Where the lead leaves a hobby servo, this part closes the gap against dust and keeps tugs on the lead away from its soldered joints. The lead is three wires of 1.2 mm lying side by side, and it passes a 1.2 mm thick plastic wall through a notch 5.3 mm wide and 2.5 mm high, split between two case sections that close on it. Inside, measured from the wall's inner face and the lead's middle, a circuit board begins 1.4 mm away and the floor lies 1.9 mm below.

The part has to fill a split notch, grip a flat lead and bend with it, so it is moulded in NBR rubber.

The neck is 5.6 x 2.8 mm, 0.15 mm larger than the notch on every side. Closing the case squeezes it shut and presses it onto the wires. A flange of 7 x 3.7 mm and 0.8 mm thick on each face of the wall stops it from being pulled through. The inner one stays 0.6 mm from the board and reaches almost to the floor.

Outside, a 2 mm boot with a slight taper supports the lead where it first bends. The slot is 3.6 x 1.2 mm with round ends, the outline of the three wires together, and runs straight through so that one slide in the mould can form it.

The part in OpenSCAD (millimetres):

```openscad
// Grommet. Lies along x; its groove takes the case wall, whose inner face is x = 0

$fn = 96;

WALL = 1.2;
WIRE_D = 1.2;
NECK_W = 5.6;
NECK_H = 2.8;
FLANGE_W = 7;
FLANGE_H = 3.7;
FLANGE_T = 0.8;
BOOT_L = 2;
BOOT_R = 1.2;
BOOT_TAPER = 3.5;
eps = 0.01;

module rounded_rect(w, h, r) {
    offset(r = r)
        square([w - 2 * r, h - 2 * r], center = true);
}

module flange() {
    linear_extrude(FLANGE_T)
        rounded_rect(FLANGE_W, FLANGE_H, 0.7);
}

module boot() {
    x = (NECK_W + 0.4) / 2 - BOOT_R;
    y = (NECK_H + 0.4) / 2 - BOOT_R;
    hull()
        for (sx = [-1, 1], sy = [-1, 1])
            translate([sx * x, sy * y, 0])
                cylinder(h = BOOT_L, r1 = BOOT_R, r2 = BOOT_R - BOOT_L * tan(BOOT_TAPER));
}

module wire_slot() {
    linear_extrude(2 * FLANGE_T + WALL + BOOT_L + 2 * eps)
        hull()
            for (x = [-WIRE_D, WIRE_D])
                translate([x, 0])
                    circle(d = WIRE_D);
}

rotate([90, 0, 90])
    difference() {
        union() {
            linear_extrude(WALL)
                rounded_rect(NECK_W, NECK_H, 0.7);
            for (z = [-FLANGE_T, WALL])
                translate([0, 0, z])
                    flange();
            translate([0, 0, WALL + FLANGE_T])
                boot();
        }
        translate([0, 0, -FLANGE_T - eps])
            wire_slot();
    }
```
